Three inductive switches, 30 mm in diameter with a 10 mm range, ride on a track carriage in rows 60 mm apart, their faces 30 mm from a fixed 4 mm steel guard. This part stands on the guard and trips one of them: at either end of the track the switch must respond 5 mm past the normal travel and stay on while the carriage runs on to 130 mm past it, where the buffers are fully pressed, and a third piece marks the home position. It carries no load, lives in dust and oil mist, and must not trip the neighbouring rows; 60 a year.

An inductive switch sees steel best, so the flag is a block of S235, laser-cut from 25 mm plate. That thickness brings its face to 5 mm from the switch, half the rated range, while the bare guard stays out of range at 30 mm.

The length is 150 mm. It begins 5 mm past the travel and ends at 155, so at the last 130 mm the switch's centre is still 25 mm inside the end, more than its own 15 mm radius. The height of 30 mm matches the switch and leaves 30 mm to the edge of the next one. The home position takes the same piece. The corners have a 3 mm radius, and the flat back can be welded to the guard.

The part in build123d (millimetres):

```python
"""Switch flag."""

from math import pi
from build123d import *

BUFFER_GAP = 30
BUFFER_STROKE = 100
EDGE_BREAK, HAND_HOLE = 0.4, 60  # cut edges that a hand meets are broken, and so are holes wide enough to reach into
CUT = Mode.SUBTRACT
COARSE = {3: 0.5, 5: 0.8, 6: 1, 8: 1.25, 10: 1.5, 12: 1.75, 16: 2, 20: 2.5, 24: 3}
FINE = 1.5


def oblong(x0, x1, y0, y1, r=0):
    return [(x0, y0, r), (x1, y0, r), (x1, y1, r), (x0, y1, r)]


def outline(corners, broken=0):
    """A sketch through corners (x, y) or (x, y, radius); radii up to broken become chamfers."""
    points = [c[:2] for c in corners]
    clockwise = sum(p[0] * q[1] - q[0] * p[1] for p, q in zip(points, points[1:] + points[:1])) < 0
    with BuildSketch() as sketch:
        Polygon(*(points[::-1] if clockwise else points), align=None)
        for x, y, *r in corners:
            if any(r):
                corner = sketch.vertices().sort_by_distance((x, y, 0))[0]
                if r[0] > broken:
                    fillet(corner, r[0])
                else:
                    chamfer(corner, r[0] / 2)
    return sketch.sketch


def turned(profile, mode=Mode.ADD, plane=Plane.XY):
    """Revolves corners (radius, height) about a plane's normal."""
    revolve(plane * (Plane.XZ * outline(profile, broken=12)), Axis(plane.origin, plane.z_dir), mode=mode)


def hole_profile(d, depth, kind):
    r = d / 2
    if kind in ("tap", "fine"):
        pitch = FINE if kind == "fine" else COARSE[d]
        wall = [(r, 0), (r, -depth), (r - pitch / 2, -depth), (r - pitch / 2, -depth - 3 * pitch)]
    elif kind == "sunk":
        wall = [(1.15 * d, 0), (r + 0.75, r + 0.75 - 1.15 * d), (r + 0.75, -depth)]
    else:
        wall = [(r, 0), (r, -depth)]
    return [(0, 0), *wall, (0, wall[-1][1] - 0.6 * wall[-1][0])]


def drill(*patterns):
    holes = []
    for plane, spots, d, depth, kind in patterns:
        with BuildPart() as hole:
            turned(hole_profile(d, depth, kind))
        holes += [plane.location * Pos(*spot) * hole.solid() for spot in spots]
    if holes:
        add(holes, mode=CUT)


def rims(face):
    return [wire for wire in face.wires() if wire.length > pi * HAND_HOLE]


def plate(flat, t, *holes, dressed=False):
    """A dressed plate has both rims of its outline and its windows broken."""
    with BuildPart() as part:
        extrude(flat, t, dir=(0, 0, 1))
        if dressed:
            chamfer([edge for face in part.faces().filter_by(Plane.XY) for wire in rims(face) for edge in wire.edges()], EDGE_BREAK)
        drill(*holes)
    return part.part


FLAG_T, FLAG_L = 25, BUFFER_GAP + BUFFER_STROKE + 20


def switch_flag_flat():
    return outline(oblong(-FLAG_L / 2, FLAG_L / 2, -15, 15, 3))


result = plate(switch_flag_flat(), FLAG_T)
```
